A warehouse robot carries each drive wheel on a rocker that swings ±2.5° about a fixed axle on the chassis wall. Design that axle. Taking the wall's outer face as datum, the rocker's two plain bushes, of 25 mm bore, form a stack 45 mm long that begins 8 mm out; a loose 35 mm disc with a hole for an M8 screw retains it at the far end. The wall is 12 mm steel with a 20 mm locating bore and four M6 threads on a 52 mm circle. The axle sees up to 2 kN across it and, from wheel loads outboard of the rocker, up to 70 N·m of bending at the root. It works indoors, near floor dust. The yearly need is 600.

With the wall only 12 mm thick, a plain pin pressed into it would work loose under 70 N·m. I make a stub axle with a flange instead: 66 mm across and 8 mm thick, so its face is also the shoulder that the first bush runs against. A 10 mm spigot in the 20 mm bore takes the cross load, and four M6 screws hold the bending.

The journal is 25 mm with 0.03 mm of play. At its root the stress is 70,000 / (π × 25³ / 32) = 46 MPa, low for quenched and tempered 42CrMo4; the steel is there more for a surface that lasts under the bushes. The journal stands 45.2 mm out of the flange, 0.2 mm more than the stack, so the disc clamps on the pin's end and leaves the rocker free. It is turned from bar, and the screw holes are drilled in a jig.

The model, in OpenSCAD:

```openscad
// Pivot pin. A flanged stub axle; the flange's back is z = 0

$fn = 180;
eps = 0.01;

CLEAR_M6 = 6.6;  // clearance hole, ISO 273 medium
LEAD_IN = 0.5;
SPIGOT_PLAY = 0.02;
PIVOT_D = 25;
PIVOT_FLANGE_D = 66;
PIVOT_FLANGE_T = 8;
PIVOT_CIRCLE = 52;
PIVOT_SPIGOT_D = 20;
PIVOT_SPIGOT = 10;
PIVOT_BUSH = [25, 28, 16.5, 35, 1.5];  // bore, outside, length, flange, flange thickness
BOSS_L = 42;
PIVOT_PLAY = 0.03;
PIVOT_L = BOSS_L + 2 * PIVOT_BUSH[4] + 0.2;
THREAD_DEPTH_M8 = 18;

function circle_of(diameter, count, start = 0) =
    [for (k = [0 : count - 1]) diameter / 2 * [cos(start + 360 * k / count), sin(start + 360 * k / count)]];

PIVOT_SCREWS = circle_of(PIVOT_CIRCLE, 4, 45);

function at_height(points, z) = [for (p = points) [p.x, p.y, z]];

// The half section of a round piece, as [radius, z], revolved about z.
module turned(corners) {
    rotate_extrude() polygon(corners);
}

// Holes, each down the z of its place.
module bores(places, diameter, depth) {
    for (place = places)
        translate(place - [0, 0, depth])
            cylinder(d = diameter, h = depth + eps);
}

spigot = (PIVOT_SPIGOT_D - SPIGOT_PLAY) / 2;
journal = (PIVOT_D - PIVOT_PLAY) / 2;
end = PIVOT_FLANGE_T + PIVOT_L;
c = LEAD_IN;

difference() {
    turned([
        [0, -PIVOT_SPIGOT], [spigot - c, -PIVOT_SPIGOT], [spigot, c - PIVOT_SPIGOT], [spigot, 0], [PIVOT_FLANGE_D / 2, 0],
        [PIVOT_FLANGE_D / 2, PIVOT_FLANGE_T - c],
        [PIVOT_FLANGE_D / 2 - c, PIVOT_FLANGE_T], [journal, PIVOT_FLANGE_T], [journal, end - c], [journal - c, end], [0, end],
    ]);
    bores([[0, 0, end]], 8, THREAD_DEPTH_M8);
    bores(at_height(PIVOT_SCREWS, PIVOT_FLANGE_T), CLEAR_M6, PIVOT_FLANGE_T + eps);
}
```
